Under a drone's left wing, a small servo lies in a bay that must be closed flush yet stay open to repair in the field. Positions are from the centre of the bay's recess on the lower skin: x forward, y outboard.

- Recess: 62.6 × 38.6 mm, corner radius 4.3 mm, 1.4 mm deep, with a ledge 2.8 mm wide all round.
- The servo's two lugs are at (-23.5, -5.5) and (6.5, -5.5). Each is 2 mm thick with a 2.4 mm hole. Their outer faces lie about 7.5 and 5.5 mm inside the skin.
- Behind each lug the wing has a post with a 1.7 mm pilot hole, 5.2 mm deep.
- Nothing else holds the servo. Its stall torque of 0.28 N m puts 9 N on each lug, along the screw. The pushrod then also pulls fore and aft with up to 43 N, 6.5 mm from the servo's axis and 12 mm outboard of the lugs. That puts up to 28 N on each lug, across the screw.
- The outside follows the wing's slightly curved lower skin.
- Grass, dew and showers, -10 to +40 °C.
- Make 20 a year.

Nothing else holds the servo, so the cover does two jobs: it closes the bay and clamps the lugs. Two 6.4 mm posts stand on its inside and press on them. One 2.2 × 9.5 mm screw through each post passes the lug and bites about 4.5 mm into the wing's post. Two screws therefore release both cover and servo. Sideways, the 28 N on each screw press the wing's PA12 post with 29 MPa at most, even if only the 2.7 mm of full thread behind the screw's point carry them, and PA12 bears about 45.

The posts differ in length, and the outside is curved. Printing in PA12, posts up, gives both without tooling.

The plate is 62 × 38 mm, with 0.3 mm of gap all round. At 1.3 mm thick in the middle it sits flush in the 1.4 mm recess; the curved skin thins it to about 1.1 mm at the front and rear edges. The screw holes are 2.5 mm, widened to 4.6 mm for the heads. This leaves 3 mm of post under each head and sinks the heads below the skin, where grass can't catch them. Paint matches the wing.

The part in build123d (millimetres):

```python
"""Left spoiler servo cover, drawn in its place on the drone: x forward, y outboard, z up into the wing.

The centre of the recess lies at about (-34, 666, 165).
"""

import math
from bisect import bisect
from collections import namedtuple
from functools import cache
from build123d import *

WING = [
    (14, 118, 114, -228, 104, 13.5, 2.6), (40, 118, 119, -214, 107, 13.5, 2.6), (70, 107, 126, -203, 112, 12.5, 2.3),
    (110, 92, 135, -202, 118, 10.8, 2.1), (154, 81, 145, -207, 126, 10.0, 2.1), (230, 75, 164, -216, 143, 9.6, 2.1),
    (310, 83, 185, -215, 162, 9.3, 2.1), (390, 113, 204, -197, 178, 9.1, 2.1), (440, 140, 212, -181, 184, 8.9, 2.1),
    (490, 164, 214, -164, 185, 8.7, 2.1), (560, 167, 207, -151, 179, 8.8, 2.0), (660, 122, 185, -159, 165, 9.0, 1.8),
    (760, 61, 159, -183, 151, 9.2, 1.6), (860, 8, 140, -197, 137, 9.4, 1.5), (960, -45, 127, -194, 125, 9.6, 1.3),
    (1030, -95, 117, -186, 117, 9.8, 1.2), (1075, -135, 113, -179, 114, 11, 1.0), (1100, -161, 113, -171, 113, 14, 0)]
TRAILING_EDGE = 0.9
REFLEX = 0.72  # the camber line crosses the chord here, so that the wing trims in cruise with its elevons neutral
WRIST_Y = 525
OUTER_Y = 873
SPOILER_FROM = (-12.5, 668, 188.5)
SPOILER_TO = (-18.5, 871, 146.5)
SPOILER_HORN = (2.3, 8.7)
Servo = namedtuple("Servo", "length height thick shaft_in arm")
MICRO_SERVO = Servo(23, 17, 8, 5.5, 8)
LUG = 6.5
LUG_HOLE = 3.5
LUG_T = 2
ARM_Z = 3.8
COVER_T = 1.3
COVER_LEDGE = 2.5
POST_D = 6.4
POST_FLOOR = 3


def along(start, end):
    """A plane whose z runs from start to end; in the left wing its x points forward and its y down."""
    way = (Vector(end) - Vector(start)).normalized()
    return Plane(start, x_dir=Vector(1, 0, 0) - way * way.X, z_dir=way)


def shifted(plane, x=0, y=0, z=0):
    return Plane(plane.from_local_coords((x, y, z)), plane.x_dir, plane.z_dir)


def downward(plane, x, y, z):
    """At that point of a wing's plane, with z along the plane's y."""
    return Plane(plane.from_local_coords((x, y, z)), plane.x_dir, plane.y_dir)


def rod(d, z0, z1, on=Plane.XY, x=0, y=0):
    return Solid.make_cylinder(d / 2, z1 - z0, shifted(on, x, y, z0))


def pad(size, radius, z0, z1, on=Plane.XY, grow=0):
    with BuildPart() as part:
        with BuildSketch(on.offset(z0)):
            RectangleRounded(size[0] + 2 * grow, size[1] + 2 * grow, radius + grow)
        extrude(amount=z1 - z0)
    return part.part


def steps(a, b, count):
    return [a + (b - a) * k / count for k in range(count + 1)]


def between(rows, s):
    """The row at s, on smooth curves through the rows."""
    k = min(max(bisect([r[0] for r in rows], s) - 1, 0), len(rows) - 2)

    def slope(j, i):
        a, b, c = rows[max(j - 1, 0)], rows[j], rows[min(j + 1, len(rows) - 1)]
        if a is b or b is c:
            return (c[i] - a[i]) / (c[0] - a[0])
        p, q = b[0] - a[0], c[0] - b[0]
        return ((b[i] - a[i]) * q / p + (c[i] - b[i]) * p / q) / (p + q)

    h = rows[k + 1][0] - rows[k][0]
    t = (s - rows[k][0]) / h
    return [(1 + 2 * t) * (1 - t) ** 2 * rows[k][i] + t * (1 - t) ** 2 * h * slope(k, i) + t * t * (3 - 2 * t) * rows[k + 1][i] + t * t * (t - 1) * h * slope(k + 1, i)
            for i in range(1, len(rows[0]))]


def foil_point(y, s):
    """A reflexed section at station y: s runs from -1 (lower trailing edge) through 0 (nose) to 1 (upper trailing edge)."""
    le_x, le_z, te_x, te_z, thick, camber = between(WING, y)
    u, chord = s * s, le_x - te_x
    half = chord * thick / 20 * (0.2969 * abs(s) - 0.126 * u - 0.3516 * u ** 2 + 0.2843 * u ** 3 - 0.1036 * u ** 4) + TRAILING_EDGE / 2 * u  # NACA four-digit thickness
    mean = le_z + (te_z - le_z) * u + chord * camber * 0.08 * u * (1 - u) * (1 - u / REFLEX)
    return Vector(le_x - chord * u, y, mean + math.copysign(half, s))


def skin_z(x, y, side):
    """Height of the upper (1) or lower (-1) skin."""
    le_x, _, te_x, *_ = between(WING, y)
    return foil_point(y, side * math.sqrt((le_x - x) / (le_x - te_x))).Z


def skin_y(plane, x, z, side):
    """Where the plane's y, through (x, z), meets the upper or lower skin."""
    y = 0
    for _ in range(4):
        p = plane.from_local_coords((x, y, z))
        y += (skin_z(p.X, p.Y, side) - p.Z) / plane.y_dir.Z
    return y


def inward_normal(y, s):
    return (foil_point(y, s + 0.001) - foil_point(y, s - 0.001)).cross(foil_point(y + 1, s) - foil_point(y - 1, s)).normalized()


def foil(y, wall=0):
    le_x, _, te_x, _, thick, _ = between(WING, y)
    end = math.sqrt(1 - 2 * wall / (0.021 * thick * (le_x - te_x)))
    points = []
    for s in [end * math.sin(a) / math.sin(1.1) for a in steps(-1.1, 1.1, 20)]:
        normal = inward_normal(y, s)
        inward = Vector(normal.X, 0, normal.Z)
        points.append(foil_point(y, s) + inward * (wall / inward.length ** 2))
    return Wire([Edge.make_spline(points, parameters=list(range(len(points)))), Edge.make_line(points[-1], points[0])])


@cache
def wing_loft(y0, y1, wall=0, pitch=36):
    """The wing between two stations; with a wall, the room inside it."""
    return Solid.make_loft([foil(y, wall) for y in steps(y0, y1, round((y1 - y0) / pitch))])


SPOILER = along(SPOILER_FROM, SPOILER_TO)
Control = namedtuple("Control", "hinge station horn servo shaft link elbow reach")  # reach: the bay runs on so far ahead, to lay the horn open
SPOILER_CONTROL = Control(SPOILER, 10, SPOILER_HORN, MICRO_SERVO, (-36, 17), 34, -1, 17)


def servo_plane(control):
    return shifted(control.hinge, *control.shaft, control.station - ARM_Z)


def lug_holes(servo):
    return -servo.shaft_in - LUG_HOLE, servo.length - servo.shaft_in + LUG_HOLE


def lugs(control):
    """The middle of each mounting lug, with z toward the cover."""
    return [downward(servo_plane(control), x, 0, -control.servo.height / 2) for x in lug_holes(control.servo)]


def cover_plane(control):
    """On the lower skin at the middle of the servo's cover, z into the wing; and the cover's size."""
    servo, plane = control.servo, servo_plane(control)
    x, z = (sum(lug_holes(servo)) + control.reach) / 2, (11 - servo.height) / 2
    on_skin = lambda x, z: plane.from_local_coords((x, skin_y(plane, x, z, -1), z))
    forward, outward = on_skin(x + 15, z) - on_skin(x - 15, z), on_skin(x, z + 15) - on_skin(x, z - 15)
    return Plane(on_skin(x, z), forward, forward.cross(outward)), (servo.length + 2 * (LUG + 2 + COVER_LEDGE) + control.reach, servo.height + 16 + 2 * COVER_LEDGE)


def servo_cover(control):
    plane, size = cover_plane(control)
    with BuildPart() as cover:
        add(pad(size, 4, -3, COVER_T, plane))
        add([rod(POST_D, LUG_T / 2, 14, lug) for lug in lugs(control)])
        add(wing_loft(WRIST_Y, OUTER_Y), mode=Mode.INTERSECT)
        for lug in lugs(control):
            add([rod(2.5, 0, 20, lug), rod(4.6, LUG_T / 2 + POST_FLOOR, 20, lug)], mode=Mode.SUBTRACT)
    return cover.part


@cache
def make_left_spoiler_servo_cover():
    return servo_cover(SPOILER_CONTROL)


result = make_left_spoiler_servo_cover()
```
